Needed: the forearm section of a prosthetic arm, which joins the hand to the battery housing and holds the controller. Make 40 a year. Datum: centre of the housing's front face; x toward the hand, y to the little finger, z up; mm.

- Housing: seat 50.3 across, 1 deep; M3 inserts at y, z = (±13, 10), (±11.5, −12), whose places scatter as prints do; a 16 opening for plugs at z −1.
- Hand: its face meets this part at x 102; a spigot 41 across reaches 13 back from there, with M3 inserts at x 94, straight down and 40° to each side.
- Controller 82 x 35 x 1.6, underside at z −10.2, from x 6.7 to 88.7, to be drawn out at the hand's end.
- Micro-USB plug, 10.6 x 8.5 over its moulding, from the little finger's side at x 81, z −7.3.
- Lamp and button under the board at x, y = (56, 0), (40, 6).
- Bending: up to 14 N m at the housing.

Bending sets the section, and it turns out mild. A tube of 50 mm with a 2.4 mm wall has a modulus of about 4,080 mm³, so 14 N m gives 3.4 MPa. PETG carries that even across its layers, so the tube can be printed upright on its rear end.

The rear has a 4 mm flange for the four screws, with a 3 mm gusset at the wall. The tube's own end is the pilot that centres it, so the screw holes can be 3.6 mm and accept the scatter of two prints.

Toward the hand the outside swells to 52.5 mm. Round the 41.3 mm socket the wall is then 5.6 mm thick, enough to sink three countersunk heads.

The controller slides in two guides with 0.2 mm of play. They stop it at the rear, and the hand's spigot shuts it in. One guide ends short of the USB socket. The opening there is 11.5 by 9 mm, and lamp and button have 3.2 mm holes.

CAD program (build123d, mm):

```python
"""Forearm tube. The origin lies on the arm's axis, 100 ahead of the brief's datum: x here is the brief's x less 100; y and z are the same."""

import math
from build123d import *

WALL = 2.4
SEAM = 0.2  # gap between the housing's front face and the bead
SLIP = 0.3  # play across pockets and spigots
LEAD_IN = 0.5
SUNK_HEAD = 6.7
FRAME_CLEAR = 3.4
WRIST_X = 2
SPIGOT_D = 41
SPIGOT_L = 13
WRIST_SCREW_X, WRIST_SCREWS = -6, (230, 270, 310)  # angles about the arm from +y
TUBE_END, TUBE_D, COLLAR_D, COLLAR_X, NOSE_D = -100, 50, 52.5, -38, 46
BEAD_L, BEAD_H = 5, 1.2  # the blend into the housing
WRAP_X, WRAP_W, WRAP_H = -19, 10, 0.6  # the ridge round the collar
TUBE_WALL, TUBE_PILOT, FLANGE_T, GUSSET = WALL, 1, 4, 3
TUBE_SCREWS = [(side * y, z) for y, z in ((13, 10), (11.5, -12)) for side in (-1, 1)]  # y, z
TUBE_CLEAR = 3.6  # ISO 273 coarse for M3: the pilot centres the tube, and the screws only clamp it
LEAD_WAY_Z, LEAD_WAY_D = -1, 16  # passes the five-pole plug
BOARD_T, CARD_PLAY = 1.6, 0.2
MAIN_L, MAIN_W, MAIN_Z = 82, 35, -10.2  # controller board
USB_X, USB_OPENING = -19, (11.5, 9)  # on the far side; passes a USB micro-B plug's overmould, 10.6 x 8.5
LAMP_AT, BUTTON_AT, PEEP_D = (-44, 0), (-60, 6), 3.2  # on the controller's underside


def rod(a, b, d):
    """A cylinder from point a to point b."""
    way = Vector(b) - Vector(a)
    return Solid.make_cylinder(d / 2, way.length, Plane(a, z_dir=way))


def posts(places, z0, z1, d):
    """Upright cylinders between two heights."""
    return [rod((x, y, z0), (x, y, z1), d) for x, y in places]


def slab(x, y, z):
    """A box between these limits."""
    return Solid.make_box(x[1] - x[0], y[1] - y[0], z[1] - z[0], Plane((x[0], y[0], z[0])))


def round_arm(x, r, angle):
    """A point at this radius and angle about the arm's axis."""
    return (x, r * math.cos(math.radians(angle)), r * math.sin(math.radians(angle)))


def countersink(at, way, depth, sunk=3):
    """The room for an M3 countersunk screw whose head lies at this point, so far under the surface."""
    plane = Plane(at, z_dir=way)
    cone = Solid.make_cone(SUNK_HEAD / 2 + 0.1, FRAME_CLEAR / 2, (SUNK_HEAD + 0.2 - FRAME_CLEAR) / 2, plane)
    return [cone, Solid.make_cylinder(FRAME_CLEAR / 2, depth, plane), Solid.make_cylinder(SUNK_HEAD / 2 + 0.1, sunk, plane.reverse())]


TUBE_REAR = TUBE_END - TUBE_PILOT
MAIN_X = WRIST_X - SPIGOT_L - SLIP - MAIN_L  # the controller's rear edge
USB_Z = MAIN_Z + BOARD_T + 1.3
WRIST_SEAT = COLLAR_D / 2 - 0.8  # radius at the wrist screws' heads


def lengthwise(places, x0, x1, d):
    """Cylinders along the arm, at these y and z."""
    return [rod((x0, y, z), (x1, y, z), d) for y, z in places]


rear, r, collar, socket = TUBE_REAR, TUBE_D / 2, COLLAR_D / 2, (SPIGOT_D + SLIP) / 2
bore, floor, neck = r - TUBE_WALL, TUBE_REAR + FLANGE_T, WRIST_X - SPIGOT_L - 1
with BuildPart() as tube:
    with BuildSketch(Plane.XY):
        with BuildLine():
            Polyline((rear, 0), (rear, r - LEAD_IN), (rear + LEAD_IN, r), (TUBE_END + SEAM, r), (TUBE_END + SEAM + BEAD_H, r + BEAD_H))
            TangentArc((TUBE_END + BEAD_L + BEAD_H, r), (TUBE_END + SEAM + BEAD_H, r + BEAD_H), tangent=(-1, 0))
            Line((TUBE_END + BEAD_L + BEAD_H, r), (COLLAR_X - 4, r))
            Spline((COLLAR_X - 4, r), (COLLAR_X + 4, collar), tangents=((1, 0), (1, 0)))
            Line((COLLAR_X + 4, collar), (WRAP_X - WRAP_W / 2, collar))
            Spline((WRAP_X - WRAP_W / 2, collar), (WRAP_X, collar + WRAP_H), (WRAP_X + WRAP_W / 2, collar), tangents=((1, 0), (1, 0)))
            Line((WRAP_X + WRAP_W / 2, collar), (WRIST_X - 5, collar))
            TangentArc((WRIST_X - 5, collar), (WRIST_X, NOSE_D / 2), tangent=(1, 0))
            Polyline((WRIST_X, NOSE_D / 2), (WRIST_X, socket + LEAD_IN), (WRIST_X - LEAD_IN, socket), (neck, socket), (neck - 4, bore + 1), (COLLAR_X + 4, bore + 1), (COLLAR_X - 4, bore))
            Polyline((COLLAR_X - 4, bore), (floor + GUSSET, bore), (floor, bore - GUSSET), (floor, 0), (rear, 0))
        make_face()
    revolve(axis=Axis.X)
    # Card guides for the controller: it slides in from the wrist, and the hand's spigot shuts it in. The far one ends short of the USB socket.
    ends = {-1: neck - 4, 1: USB_X - 7}
    rails = [slab((floor, end), sorted((side * (MAIN_W / 2 - 1.3), side * r)), (-r, MAIN_Z + BOARD_T + 2)) for side, end in ends.items()]
    add([rail & rod((rear, 0, 0), (0, 0, 0), TUBE_D - 2) for rail in rails])
    add(slab((MAIN_X - CARD_PLAY, neck), (-MAIN_W / 2 - CARD_PLAY, MAIN_W / 2 + CARD_PLAY), (MAIN_Z - CARD_PLAY, MAIN_Z + BOARD_T + CARD_PLAY)), mode=Mode.SUBTRACT)
    mouths = tube.edges().filter_by(Axis.Y).filter_by(lambda e: min(abs(e.center().X - x) for x in ends.values()) < 0.01 and abs(e.center().Z - MAIN_Z - BOARD_T / 2) < BOARD_T)
    chamfer(mouths, LEAD_IN)
    with BuildSketch(Plane.XZ.offset(2 - MAIN_W / 2)):
        with Locations((USB_X, USB_Z)):
            RectangleRounded(*USB_OPENING, 2)
    extrude(amount=-12, mode=Mode.SUBTRACT)
    add(posts([LAMP_AT, BUTTON_AT], MAIN_Z - 3, -30, PEEP_D), mode=Mode.SUBTRACT)
    add(lengthwise(TUBE_SCREWS, rear, floor, TUBE_CLEAR) + lengthwise([(0, LEAD_WAY_Z)], rear, floor, LEAD_WAY_D), mode=Mode.SUBTRACT)
    for angle in WRIST_SCREWS:
        add(countersink(round_arm(WRIST_SCREW_X, WRIST_SEAT, angle), round_arm(0, -1, angle), 7), mode=Mode.SUBTRACT)

result = tube.part
```
